A tipping cargo box hinges on the tail rail of a vehicle's welded aluminium frame. Two short posts carry that rail from the rear cross beam below it. Design the post.

- Datum: middle of the beam's top face. The beam is 50 mm wide fore and aft and ends 325 mm from the vehicle's centre line.
- The tail rail's flat underside is 135 mm higher, its middle 60 mm further back. The rail is 40 mm wide, with its corners rounded to 3 mm.
- The hinge line lies 100 mm behind the datum; the hinges are 300 mm from the centre line.
- Box and cargo weigh 1,640 N and rest almost wholly on the hinges when tipped. Allow three times that for rough ground: 2,460 N down on each post's hinge.
- Outdoors, salted and hosed.
- 4,000 a year, two per vehicle.

The post has to lean: 60 back over 135 up is 24 degrees. A straight tube with both ends sawn level does that in two cuts, with no bending and no gussets.

I take stock 6061-T6 rectangular tube, 35 x 50 x 3, which welds to the frame. Cut at 24 degrees, the 35 mm side becomes 38 mm long, which still lands on the 40 mm tail rail, but with only 0.8 mm to spare at the front and rear. That is no ledge for a fillet, so those two welds fill the grooves at the rail's rounded corners; the post's other two sides take plain fillets. The 50 mm side lies across the vehicle, under the hinge.

The foot is worst loaded, because the hinge hangs 100 mm behind it: 2,460 N x 100 mm = 246 Nm. The section modulus is about 4,900 mm³, so the bending stress is about 50 MPa, low enough for a welded joint even if the rail's other supports gave no help. Both ends are parallel, so one saw setting makes left and right alike.

The model, in FreeCAD:

```python
"""Bed post, drawn upright along its tube, x forward. The origin is the middle of its foot.

On the vehicle it leans 24 degrees back, and its foot's middle is 295 mm from the centre line.
"""

import math
import FreeCAD as App
import Part
from FreeCAD import Vector

FLOOR_Z = 315
SHEET = 3
RAIL_H = 70
RAIL_W = 50
KICK = 108
RAIL_END = -305
RAIL_Z = FLOOR_Z - SHEET - RAIL_H / 2
REAR_TOP = RAIL_Z + KICK + RAIL_H / 2
TAIL_X = -410
WAIST_Z = 555
CROSS_RAIL_W = 40


def cos(a): return math.cos(math.radians(a))


def tan(a): return math.tan(math.radians(a))


def rounded_bar(w, h, radius, start, end):
    bar = Part.makeBox(w, h, end - start, Vector(-w / 2, -h / 2, start))
    upright = [e for e in bar.Edges if e.BoundBox.ZLength > 1]
    return bar.makeFillet(radius, upright)


def tube(w, h, wall, start, end):
    outer = rounded_bar(w, h, wall + 0.5, start, end)
    inner = rounded_bar(w - 2 * wall, h - 2 * wall, 0.5, start, end)
    return outer.cut(inner)


POST_LEAN = math.degrees(math.atan2(RAIL_END - RAIL_W / 2 - TAIL_X - CROSS_RAIL_W / 2, WAIST_Z - REAR_TOP))

length = (WAIST_Z - REAR_TOP) / cos(POST_LEAN)
corners = [(-30, 0), (30, 0), (30, length), (-30, length)]
points = [Vector(x, -30, z - x * tan(POST_LEAN)) for x, z in corners]
mitres = Part.Face(Part.makePolygon(points + points[:1])).extrude(Vector(0, 60, 0))

result = tube(35, 50, 3, -20, length + 20).common(mitres)
Part.show(result)
```
